Wall holder for the remote control of a shower toilet, fixed within reach of the sitter.

- The remote is 60 mm wide, 128 mm long and 15 mm thick, with bowed ends of 70 mm radius and corners of 11 mm. It drops in from above and must lift out with one hand.
- All keys must work while it is in the holder. In the remote's lower half they lie within 24 mm of its centre line.
- An infrared beam leaves the remote's side 27 mm above its middle and must stay free.
- The wall is tiled; two 3.5 mm countersunk wood screws in plugs are supplied.
- Wet hands, splashes and household cleaners.
- 30,000 a year.

Only the lower half of the remote is held. The holder ends 5 mm above the remote's middle, which leaves the side beam free and nearly 60 mm to grip.

Two lips, 1.6 mm thick, overlap the remote's edges by 3 mm. Their inner edges are 27 mm from the centre line, so they clear the keys. The pocket has about 0.5 mm of play at each side near the wall, which the draft narrows to 0.2 mm under the lips. Its mouth flares to guide the remote in.

ABS is tough enough for a dropped remote, and injection moulding gives a finished face. Lips normally trap the mould's core. Here the back is open behind them, so the core reaches through from the wall side and no slide is needed. The tiles hide these windows.

Both screws sit countersunk in the 3 mm back, 40 mm apart on the centre line, so the remote slides over their heads.

CAD program (OpenSCAD, mm):

```openscad
// Holder, drawn lying on its back: y runs up from the remote's middle, z out from the wall.

$fn = 96;
eps = 0.01;

SIDES = [-1, 1];
DRAFT = 1;
HOLDER_BACK = 3;
HOLDER_H = 20.2;
HOLDER_TOP = 5;
HOLDER_LIP = 1.6;
HOLDER_FILLET = 1.4;
REMOTE_W = 60;
REMOTE_L = 128;
REMOTE_END = 70;
REMOTE_CORNER = 11;
HOLDER_SCREWS = [-8, -48];
SCREW_D = 4;
SCREW_HEAD_D = 7.4;

module patch(x0, x1, y0, y1) {
    translate([min(x0, x1), min(y0, y1)])
        square([abs(x1 - x0), abs(y1 - y0)]);
}

// A convex plan drawn from z0 to z1, narrowing by the draft on the way.
// It starts eps before z0, to open the face there.
module drafted(z0, z1, taper = DRAFT) {
    below = z1 > z0 ? eps : 0;
    hull() {
        translate([0, 0, z0 - below])
            linear_extrude(eps) children();
        translate([0, 0, z1 - below])
            linear_extrude(eps)
                offset(delta = -abs(z1 - z0) * tan(taper)) children();
    }
}

module remote_plan(inset = 0) {
    middle = REMOTE_L / 2 - REMOTE_END;
    // the corners are rounded about the points where the sides meet the curved ends
    offset(r = REMOTE_CORNER - inset)
        intersection() {
            square([REMOTE_W - 2 * REMOTE_CORNER, REMOTE_L], center = true);
            for_ends(middle);
        }
}

module for_ends(middle) {
    intersection() {
        translate([0, middle]) circle(REMOTE_END - REMOTE_CORNER, $fn = 360);
        translate([0, -middle]) circle(REMOTE_END - REMOTE_CORNER, $fn = 360);
    }
}

// Behind the two lips the back is open, so that the holder needs no slide
module holder_window(s) {
    top = HOLDER_H - HOLDER_LIP;
    difference() {
        intersection() {
            drafted(0, top) remote_plan(-0.52);
            drafted(0, top) patch(s * 6, s * REMOTE_W, HOLDER_TOP - 5, -REMOTE_L);
        }
        // 4 at the back, and 1 longer at both ends
        drafted(-1, top + 1, taper = -DRAFT) remote_plan(4 + tan(DRAFT));
    }
}

module outer_plan(inset = 0) {
    offset(delta = -inset)
        intersection() {
            remote_plan(-3);
            patch(-REMOTE_W, REMOTE_W, HOLDER_TOP, -REMOTE_L);
        }
}

module outer() {
    r = HOLDER_FILLET;
    steps = 24;
    fillet_z = HOLDER_H - r;
    fillet_inset = fillet_z * tan(DRAFT) + r / cos(DRAFT);
    hull() {
        linear_extrude(eps) outer_plan();
        // the fillet runs from the drafted wall to the front
        for (i = [0 : steps]) {
            a = DRAFT + (90 - DRAFT) * i / steps;
            translate([0, 0, fillet_z + r * sin(a) - eps])
                linear_extrude(eps) outer_plan(fillet_inset - r * cos(a));
        }
    }
}

module pocket() {
    intersection() {
        union() {
            drafted(HOLDER_H, HOLDER_BACK) patch(-REMOTE_W, REMOTE_W, HOLDER_TOP - 6, REMOTE_L);
            drafted(HOLDER_H, HOLDER_BACK) patch(-7, 7, 0, -REMOTE_L);
            drafted(HOLDER_H, HOLDER_BACK) remote_plan(3);
        }
        drafted(HOLDER_H, HOLDER_BACK) remote_plan(-0.52);
    }
}

// it flares to find the remote
module mouth() {
    drafted(HOLDER_H, HOLDER_BACK)
        polygon([
            [REMOTE_W / 2 + 0.4, HOLDER_TOP - 5.5],
            [REMOTE_W / 2 + 1.9, HOLDER_TOP + 1],
            [-REMOTE_W / 2 - 1.9, HOLDER_TOP + 1],
            [-REMOTE_W / 2 - 0.4, HOLDER_TOP - 5.5]
        ]);
}

module lead_in() {
    rotate([90, 0, 90])
        linear_extrude(REMOTE_W, center = true)
            polygon([
                [HOLDER_TOP - 6, HOLDER_BACK],
                [HOLDER_TOP + 1, 0.7],
                [HOLDER_TOP + 1, HOLDER_BACK + eps],
                [HOLDER_TOP - 6, HOLDER_BACK + eps]
            ]);
}

module screw_hole() {
    sink = (SCREW_HEAD_D - SCREW_D) / 2;
    translate([0, 0, -eps])
        cylinder(d = SCREW_D, h = HOLDER_BACK + 2 * eps);
    translate([0, 0, HOLDER_BACK - sink])
        cylinder(r1 = SCREW_D / 2, r2 = SCREW_HEAD_D / 2 + eps, h = sink + eps);
}

module holder() {
    difference() {
        outer();
        pocket();
        mouth();
        for (s = SIDES) holder_window(s);
        lead_in();
        for (y = HOLDER_SCREWS) translate([0, y, 0]) screw_hole();
    }
}

holder();
```
